Two of these, front and rear, squeeze a transformer's lower yoke and carry core and coils: 6,000 a year. Datum: floor under the core's middle; x along it, y outward, z up.

- **Yoke with liner:** face y 52, x ±198, z 222 to 288. M10 bolts x ±206 and 8 mm sleeves x ±82.5, all z 255, 3.3 kN each.
- **Coil blocks:** feet z 288, at 23 either side of x 0 and ±165. Each presses 670 N down at y 89. A fault may add 1.2 kN a coil.
- **Tie rods:** M10, x ±265, y 78, pulling up 1.7 kN.
- **Rubber pads:** 36 square, tops z 84, x ±270, y 78, 407 N each; rubber necks of 16 enter from above.
- **Cables:** two grommets for 100 mm holes under the yoke.
- **Earth:** M6 at x 0, z 208, and one low down.
- **Bare leads:** from y 112.6, needing 8 of air.

The clamp presses the yoke, seats the coils and stands on the pads, 204 lower. A channel gives all three faces from one sheet of 4 mm S235, punched, bent and painted. The earth points and rod seats stay bare.

- **Web:** flat on 58 of the yoke's 66. Four bolts press it with 13,200/(58 × 396) = 0.6 MPa.
- **Flanges:** 50 wide, turned outward. They end at y 102, 10.6 from the bare leads.
- **Thickness:** a coil's two blocks, with a fault's 1.2 kN, load the top flange 35 from the web's middle. Over one coil's 165, that is 2,540 × 35/(165 × 4²/6) = 202 MPa, against a yield of 235; 3 mm would yield. The fault load is still to be tested.
- **Length:** 576 takes in rods and pads beyond the yoke's ends.
- **Cable holes:** two of 100, centred 72 above the lower face. Their upper edge stays 16 below the yoke.
- **Lower flange:** holes of 16 take the rubber necks.

CAD program (CadQuery, mm):

```python
"""Lower clamp. A channel: its back on y = 0, the seat of the coil blocks on z = 0.
The origin is the brief's y 52, z 288; outward is -y here."""

import cadquery as cq

both = (-1, 1)
leg_w, stack, leg_pitch = 66, 102, 165
core_w = 2 * leg_pitch + leg_w
snubber_neck = 16
clamp_l = 576
clamp_t = 4
clamp_flange = 50
lower_clamp_h = 204
liner_t = 1
clamp_y = stack / 2 + liner_t
mount_x = 270
flange_y = 78
rod_x = 265
bolt_sleeve_d = 14
bolt_sleeve_play = 1
end_bolt_x, yoke_bolt_x, bolt_rise = (core_w + bolt_sleeve_d) / 2 + bolt_sleeve_play, leg_pitch / 2, leg_w / 2  # all four bolts lie on the yoke's middle line
yoke_hole = 9  # takes a sleeve of 8, as the yoke's own hole does
clamp_stud_x, clamp_stud_z = 50, 25
cable_hole, cable_hole_x, cable_hole_z = 100, 160, 72
core_earth_z = 80
m6_hole = 6.6
m10_hole = 11
clamp_bolt_holes = [(d, s * x, bolt_rise) for s in both for d, x in ((m10_hole, end_bolt_x), (yoke_hole, yoke_bolt_x))]

# the channel, bent to an inside radius of clamp_t
bend = 2 * clamp_t
clamp = (
    cq.Workplane("YZ")
    .moveTo(-clamp_flange, 0)
    .lineTo(-bend, 0)
    .tangentArcPoint((0, -bend), relative=False)
    .lineTo(0, bend - lower_clamp_h)
    .tangentArcPoint((-bend, -lower_clamp_h), relative=False)
    .lineTo(-clamp_flange, -lower_clamp_h)
    .lineTo(-clamp_flange, clamp_t - lower_clamp_h)
    .lineTo(-bend, clamp_t - lower_clamp_h)
    .tangentArcPoint((-clamp_t, bend - lower_clamp_h), relative=False)
    .lineTo(-clamp_t, -bend)
    .tangentArcPoint((-bend, -clamp_t), relative=False)
    .lineTo(-clamp_flange, -clamp_t)
    .close()
    .extrude(clamp_l / 2, both=True)
)

# holes in the back
back_holes = [(d, x, -z) for d, x, z in clamp_bolt_holes]
back_holes += [(m6_hole, clamp_stud_x, clamp_stud_z - lower_clamp_h), (m6_hole, 0, -core_earth_z)]
back_holes += [(cable_hole, s * cable_hole_x, cable_hole_z - lower_clamp_h) for s in both]
for d, x, z in back_holes:
    clamp = clamp.cut(cq.Workplane("XZ").center(x, z).circle(d / 2).extrude(clamp_t))

# holes in the upper and the lower flange
for d, x, z in ((m10_hole, rod_x, -clamp_t), (snubber_neck, mount_x, -lower_clamp_h)):
    clamp = clamp.cut(
        cq.Workplane("XY", origin=(0, 0, z))
        .pushPoints([(s * x, clamp_y - flange_y) for s in both])
        .circle(d / 2)
        .extrude(clamp_t)
    )

result = clamp
```
